For the neck drive of a greeter robot, 150 a year, design the small gear on the stepper. It meshes with an aluminium gear of 80 teeth, module 1, 20 degrees, 8 mm wide, on an axis 50 mm away. The motor hangs its 5 mm shaft down through a steel plate. Measured from the plate's underside, the shaft ends 20 mm below, its 0.5 mm flat runs from 5 to 20 mm below, and the large gear's teeth lie between 5 and 13 mm below. The head takes at most 1 N m at the large gear, turns 90 degrees each way and reverses often. The mesh is greased.

With 50 mm between axes and 80 teeth on the wheel, 20 teeth remain for the pinion. At 20 degrees that is enough to avoid undercut roots.

The force is 1/0.04 = 25 N, about 10 MPa in the tooth, so strength decides nothing. Wear does more: in a full sweep of 180 degrees the pinion makes two turns, so each of its teeth meshes twice, and one on the wheel at most once. I choose brass, which runs well against greased aluminium and is easily turned and hobbed from rod.

The teeth are 10 mm wide, 1 mm more than the wheel at either side, so the full 8 mm stays in mesh if the pinion is set a little high or low.

A 15 mm hub, 8 mm long, lies below the teeth. Its 5 mm wall holds an M3 set screw, 18 mm below the plate, where it still meets the shaft's flat.

The part in CadQuery (millimetres):

```python
"""Neck pinion. z points up from the lower face of the large gear's teeth, 13 mm below the plate's underside; GEAR_Z is the height of that face above the floor."""

import math
import cadquery as cq

NEMA_SHAFT = 5
MODULE = 1
PINION_TEETH = 20
BACKLASH = 0.1
GEAR_Z = 1182
GEAR_W = 8
PINION_HUB_D = 15

GEAR_SET_Z = GEAR_Z - 5


def teeth(count, start, end):
    """An involute spur gear of 20 degrees, with a tooth on +x."""
    pitch = MODULE * count / 2
    base, root, tip = pitch * math.cos(math.radians(20)), pitch - 1.25 * MODULE, pitch + MODULE

    def flank(r, middle, way):
        turn = math.acos(base / max(r, base))
        half = (math.pi * MODULE / 2 - BACKLASH) / (2 * pitch) + math.tan(math.radians(20)) - math.radians(20) - math.tan(turn) + turn
        return r * math.cos(middle + way * half), r * math.sin(middle + way * half)

    step = 2 * math.pi / count
    profile = cq.Workplane("XY", origin=(0, 0, start)).moveTo(*flank(root, 0, -1))
    for k in range(count):
        middle = k * step
        if k > 0:
            profile = profile.lineTo(*flank(root, middle, -1))
        profile = (
            profile.threePointArc(flank(pitch, middle, -1), flank(tip, middle, -1))
            .lineTo(*flank(tip, middle, 1))
            .threePointArc(flank(pitch, middle, 1), flank(root, middle, 1))
        )
    return profile.close().extrude(end - start)


def gear(count, hub_d, hub_start, start, end, bore_d, screw_d):
    """A gear with its hub below, a chamfered bore and a set screw hole on +x."""
    hub = cq.Workplane("XY", origin=(0, 0, hub_start)).circle(hub_d / 2).extrude(start - hub_start)
    screw = (
        cq.Workplane("YZ", origin=(0, 0, GEAR_SET_Z - GEAR_Z))
        .circle(screw_d / 2)
        .extrude(MODULE * (count + 2))
    )
    return (
        teeth(count, start, end)
        .union(hub)
        .faces("<Z")
        .workplane(origin=(0, 0, hub_start))
        .hole(bore_d)
        .faces("<Z")
        .edges()
        .chamfer(0.5)
        .faces(">Z")
        .edges(cq.selectors.NearestToPointSelector((0, 0, end)))
        .chamfer(0.5)
        .cut(screw)
    )


result = gear(PINION_TEETH, PINION_HUB_D, -9, -1, GEAR_W + 1, NEMA_SHAFT, 3)
```
